- Links a cable pan on a rising and steering wheel unit to the vehicle's frame. It keeps the pan's lid from turning, and leads two motor cables across.
- Datum: the ball joint on the lid; the arm runs along y.
- The joint's outer ring is 16 mm across and 5 mm wide, to be pressed in.
- The frame's pivot is 500 mm away, a shoulder screw ending in an M6 thread.
- The ball sinks up to 232 mm below the pivot, as the unit drops and rocks.
- The 16 mm cables run parallel to the arm at ball height, 44 and 76 mm to one side. They slide in bought twin guides, 60 × 25 × 26 mm, each with one M6 screw through its middle.
- Load: cable weight and drag only.
- Oil, dirt; 96 a year.

The arm swings down by about 28° (sin⁻¹ 232/500) and carries only cables, so it can be light. A bar of 4 mm S235, 16 mm high, stands on edge, which makes it stiffest against the cables' weight.

One end widens to a 24 mm eye, reamed to 16 mm for the ball joint's ring. The other has a 6.4 mm hole for the pivot screw's thread.

The cables must stay level with the ball, or the arm's swing would drag them further through their guides. Two fingers, 300 and 440 mm from the ball, therefore rise from the bar and bend over the cables, with their undersides 13 mm above the cable line. That is half a guide's height. Each finger is 25 mm wide and has an M6 thread above the cables' middle.

Bar and fingers are one laser-cut blank with two bends, so there is no welding to warp it.

The model, in CadQuery:

```python
"""Tie arm. A bar on edge, with two fingers bent over the cables for their guides."""

import cadquery as cq

MOTOR_LANE_X = 360
TIE_X = 420
TIE_L = 500
TIE_T = 4
TIE_H = 16
TIE_BEND_R = 4
TIE_EYE_D, TIE_HOLE = 24, 6.4
GUIDE = (60, 25, 26)
GUIDE_Y = (300, 440)
BALL_RING = (16, 5)
TIE_TAPS = {6: [(MOTOR_LANE_X - TIE_X, y) for y in GUIDE_Y]}

TIE_TOP = GUIDE[2] / 2 + TIE_T
FINGER_END = MOTOR_LANE_X - GUIDE[0] / 2 - TIE_X
BEND_X = -TIE_T / 2 - TIE_BEND_R
BEND_Z = TIE_TOP - TIE_T - TIE_BEND_R


def tie_bar():
    """The tie arm's upright part, from its ball to its pivot."""
    bar = (
        cq.Workplane("YZ")
        .center(TIE_L / 2, 0)
        .slot2D(TIE_L + TIE_H, TIE_H)
        .extrude(TIE_T / 2, both=True)
    )
    eye = cq.Workplane("YZ").circle(TIE_EYE_D / 2).extrude(TIE_T / 2, both=True)
    holes = (
        cq.Workplane("YZ")
        .circle(BALL_RING[0] / 2)
        .moveTo(TIE_L, 0)
        .circle(TIE_HOLE / 2)
        .extrude(TIE_T, both=True)
    )
    return bar.union(eye).cut(holes)


def finger(y):
    """A bent plate, from the bar up and over the cable."""
    return (
        cq.Workplane("XZ", origin=(0, y, 0))
        .moveTo(TIE_T / 2, 0)
        .lineTo(TIE_T / 2, BEND_Z)
        .tangentArcPoint((BEND_X, TIE_TOP), relative=False)
        .lineTo(FINGER_END, TIE_TOP)
        .lineTo(FINGER_END, TIE_TOP - TIE_T)
        .lineTo(BEND_X, TIE_TOP - TIE_T)
        .tangentArcPoint((-TIE_T / 2, BEND_Z), relative=False)
        .lineTo(-TIE_T / 2, 0)
        .close()
        .extrude(GUIDE[1] / 2, both=True)
    )


arm = tie_bar()
for y in GUIDE_Y:
    arm = arm.union(finger(y))
for d, places in TIE_TAPS.items():
    arm = arm.cut(cq.Workplane("XY").pushPoints(places).circle(d / 2).extrude(TIE_TOP))

result = arm
```
